Design the front bearing of an ABS dart drum, which turns at 27 rpm in a toy's chest and rests on it with about 0.5 N. Measured from the drum's axis and front face, its rim has a radius of 35.9 mm at the front and 36 mm at 7 mm back, and it must never touch the chest's visible ring, whose bore has a radius of 36.4 mm; below the drum, the ABS shell can be hollowed out to suit the bearing between 2.5 and 6.5 mm back and out to a radius of 37.7 mm, but only with a seat that is open straight up. It is for dry rooms, with grease allowed, and 100,000 a year.

ABS rubbing on an ABS shell would squeak and wear, so a separate greased strip of acetal carries the rim.

Only the underside bears weight. The strip therefore covers 80°, evenly about the lowest point, and not the full circle. Ending 40° to each side, it drops into a seat that is open straight up.

Its inner radius is 36.1 mm. The rim turns with 0.1 to 0.2 mm of play, and where it rests on the strip it still stands more than 0.3 mm off the visible ring. At 0.5 N and a friction of 0.2 the drag is 0.5 × 0.2 × 36 = 3.6 N mm.

The strip is 1.4 mm thick and 3 mm wide, within the room behind the ring. The two inner end edges have a 0.4 mm chamfer, so that the turning rim doesn't catch on them. It can be moulded flat, with the gate on one end, off both working faces.

CAD program (FreeCAD, mm):

```python
"""Drum glide. z runs back along the drum's axis from the strip's front edge, which lies 2.6 mm behind the drum's front face; -y is down."""

import math

import FreeCAD as App
import Part
from FreeCAD import Vector

GLIDE_R = 36.1
GLIDE_T = 1.4
GLIDE_W = 3
GLIDE_ARC = 80


def sector(inner, outer, angle, start, end):
    """A piece of a ring about z that lies evenly about -y."""
    base = Vector(0, 0, start)
    axis = Vector(0, 0, 1)
    wedge = Part.makeCylinder(outer, end - start, base, axis, angle)
    wedge.rotate(Vector(0, 0, 0), axis, -90 - angle / 2)
    return wedge.cut(Part.makeCylinder(inner, end - start, base, axis))


glide = sector(GLIDE_R, GLIDE_R + GLIDE_T, GLIDE_ARC, 0, GLIDE_W)
inner_edges = [
    e for e in glide.Edges
    if e.BoundBox.ZLength > GLIDE_W / 2
    and math.hypot(e.CenterOfMass.x, e.CenterOfMass.y) < GLIDE_R + GLIDE_T / 2
]
glide = glide.makeChamfer(0.4, inner_edges)

result = glide
Part.show(result)
```
